The part is the wiping face of a driven disc on a robot that cleans solar modules dry. It is also the robot's tyre.

- It mounts on a flat round hook-fabric face, 100 mm across, and must come off by hand for washing.
- The disc leans 6 degrees, so only one edge of the pad touches the glass at a time. That edge bears up to 18 N and drags with up to 12 N while the disc turns, in either direction.
- The robot climbs dry glass at 28 degrees and must not slide.
- It must not scratch the glass.
- The robot stands on four of these, so they must match in thickness.
- One set for the year's robots is 40; spares come on top.

Sliding sets the material. A slope of 28 degrees uses a friction coefficient of 0.53, so I ask for 0.64, a fifth more. The edge slips on the glass as it drives, the robot travelling only half the rim's way, so the cloth must reach this figure while it slides. That is easy to check on each lot: a sample pushed off down module glass tilted to 32.6 degrees must come to rest again.

I choose microfibre cleaning cloth with a loop backing (felt stands for it in the robot's parts list), which grips the hooks without glue and peels off for washing. The pad is a plain disc of 100 mm, the full size of the hook face. On a larger one, the edge that bears would have nothing behind it.

It is 6 mm thick. At 6 degrees, a contact stripe 12 mm wide means that the edge sinks by 1.25 mm, about a fifth of the thickness. All pads are cut from one sheet, which keeps them alike. A laser cuts them without a die, but it melts microfibre, so the edge must be checked for hard beads.

The part in CadQuery (millimetres):

```python
"""Cloth pad."""

import cadquery as cq

DISC_D = 100
CLOTH_T = 6

result = cq.Workplane("XY").circle(DISC_D / 2).extrude(CLOTH_T)
```
